A payload platform hangs below the floor of a drone's battery box, and four identical parts join the two. Take the platform's top as zero; the floor's underside is at 15 mm.

An M3 × 8 screw comes down through the 1.5 mm floor. From below, a payload stud with an 8 mm long M3 thread comes up through the 3 mm platform. Both must fasten into your part. At one of the four places a horizontal 10 mm tube passes close by, its axis 9 mm from the spacer's axis and 8 mm above zero.

The payload weighs 2.2 kg, and a 4 g jolt pulls each spacer with about 22 N. It is used outdoors. 800 are needed each year.

The nearby tube sets the diameter. Its surface is 4 mm from the spacer's axis, so a 6 mm round leaves 1 mm of air, and one size can serve all four places.

The length is the 15 mm gap. An M3 thread runs right through, so either end can face up. The screw enters by 6.5 mm and the stud by 5 mm, which leaves 3.5 mm between their tips; each can tighten without meeting the other.

Around the thread 21 mm² of metal remains, and 22 N stresses it by about 1 MPa. Strength is no issue, so ordinary 6061 bar will do. It is faced to length and tapped on the lathe, then anodised for outdoor use.

The model, in build123d:

```python
"""Platform spacer."""

from build123d import *

TAP_DEPTH = 8.5
STANDOFF_D = 6
BOX_Z = 189
PLATFORM_T = 3
PLATFORM_Z = 171
UP = (Align.CENTER, Align.CENTER, Align.MIN)
CUT = Mode.SUBTRACT


def pins(points, d, start, end, mode=Mode.ADD, plane=Plane.XY):
    """Cylinders at points of a plane, from start to end along its normal."""
    with BuildSketch(plane.offset(start)) as sketch:
        with Locations(*points):
            Circle(d / 2)
    extrude(sketch.sketch, end - start, dir=plane.z_dir, mode=mode)


def holes(points, d, start, end, plane=Plane.XY):
    pins(points, d, start, end, CUT, plane)


CENTRE = [(0, 0)]
length = BOX_Z - PLATFORM_Z - PLATFORM_T

with BuildPart() as post:
    Cylinder(STANDOFF_D / 2, length, align=UP)
    if length < 3 * TAP_DEPTH:
        Hole(1.5)
    else:
        holes(CENTRE, 3, 0, TAP_DEPTH)
        holes(CENTRE, 3, length - TAP_DEPTH, length)

result = post.part
```
